- Lever on a drone's cedar aileron, through which a servo's pushrod moves it 20 degrees each way.
- Datum: the hinge line, on the aileron's top face. Distances run backward and downward from it.
- The aileron's lower face is free from 5.9 mm to 56 mm back. It lies 15.1 mm down at 9.5 mm back and 14.2 mm down at 27 mm back.
- The servo's shaft is 40 mm ahead of the hinge and 11.3 mm down. Its 15 mm arm points straight down at neutral.
- The pushrod is 2 mm wire, with 42 mm between its bent ends, which pass sideways through arm and lever.
- Stalled, the servo gives 1 N m.
- Outdoors; two per aircraft, 120 a year.

With its arm straight down, the stalled servo pulls the rod with 1 N m / 15 mm = 67 N. With the aileron 20 degrees up, the arm has swung 36 degrees, and the force grows to 1 N m / 12 mm = 83 N. The lever must pass that into soft wood without a screw. So it gets a broad bonded foot, 12 mm wide and 1.2 mm thick, from 9 to 27 mm back. All of it lies on the wood. On a foot alone, the rod at neutral would pull 12 mm below the bond and load its ends with about 67 × 12 / 648 = 1.2 MPa.

With the aileron full up, the rod pushes along a line 16.4 mm from the bond's middle, which would make 83 × 16.4 / 648 = 2.1 MPa. Light cedar tears across the grain at about 1.5 MPa, so a stalled servo could tear off a plain foot. The web therefore runs on 6 mm above the foot into a glued slot in the aileron, over its whole 16 mm. The 83 N passes 19 mm from the middle of this tongue. On its two sides, each with 16 × 5.85 mm in the wood, that makes about 3.3 MPa of shear, half of what cedar bears, even without the foot's help.

The aileron's designer is asked for the slot: 2.3 mm wide and 6 mm deep, from 8 to 26 mm back, in line with the eye. It leaves 3 mm of wood under the top face. Its sides are end grain, so they are wetted with thin epoxy before the thickened epoxy goes in, and the nylon is roughened.

With the servo arm straight down, a 42 mm rod lying level puts the eye 2 mm behind the hinge and 26.3 mm below it. Being almost under the hinge, it moves the aileron nearly equally up and down. It also gains torque, 26.3 to 15.

A 2 mm web leans forward from the foot to the eye and tapers from 16 mm to a 6.4 mm round end. The hole is 2.2 mm for the 2 mm wire. Beside it, 4.2 × 2 mm carries the 83 N at 10 MPa. Printed PA12 makes tongue, foot, sloping web and eye in one piece.

CAD program (FreeCAD, mm):

```python
"""Aileron horn."""

import math
import FreeCAD as App
import Part
from FreeCAD import Vector

GLUE = 0.15  # bond line
UPPER = 1
LOWER = -1
SKIN = 1
WING_FOIL = {UPPER: (0.048, 0.122, 11), LOWER: (0.032, 0.046, 3)}  # 14 % thick
AILERON = dict(inner=551, outer=1088, inner_chord=64, outer_chord=40, servo_y=730)
SERVO = dict(arm=15, ahead=40)  # 10 mm wing servo, about its shaft
ROD = 2
ROD_LENGTH = 42
HORN = 2
WING_SERVO_DROP = 11.3


def tan(degrees):
    return math.tan(math.radians(degrees))


def run_height(foil, face, ahead):
    """How far the straight run of the skin stands off the chord line, that far ahead of the trailing edge."""
    return SKIN + (ahead - SKIN) * tan(foil[face][2])


def aileron_chord(y):
    return AILERON["inner_chord"] + (AILERON["outer_chord"] - AILERON["inner_chord"]) * (y - AILERON["inner"]) / (AILERON["outer"] - AILERON["inner"])


def plate(points, thick):
    """A flat plate with its outline in XZ, centred on y = 0."""
    outline = Part.Face(Part.makePolygon(points + points[:1]))
    return outline.translated(Vector(0, -thick / 2, 0)).extrude(Vector(0, thick, 0))


foil = WING_FOIL
chord = aileron_chord(AILERON["servo_y"])
drop = WING_SERVO_DROP

eye = Vector(SERVO["ahead"] - ROD_LENGTH, 0, -drop - SERVO["arm"])


def face(x, off=0):
    return Vector(x, 0, -run_height(foil, UPPER, chord) - run_height(foil, LOWER, chord + x) - GLUE - off)


toe, heel = -9, -27
tongue = 6  # the web runs on above the foot, into a glued slot in the aileron
foot = plate([face(toe), face(heel), face(heel, 1.2), face(toe, 1.2)], 12)
web = plate([face(toe, 1), face(toe, -tongue), face(heel + 2, -tongue), face(heel + 2, 1),
             eye + Vector(-1, 0, -2.8), eye + Vector(2, 0, 2)], HORN)
boss = Part.makeCylinder(3.2, HORN, eye + Vector(0, HORN / 2, 0), Vector(0, -1, 0))
hole = Part.makeCylinder((ROD + 0.2) / 2, HORN + 2, eye + Vector(0, HORN / 2 + 1, 0), Vector(0, -1, 0))
lever = foot.fuse(web.fuse(boss)).cut(hole).removeSplitter()

result = lever
Part.show(result)
```
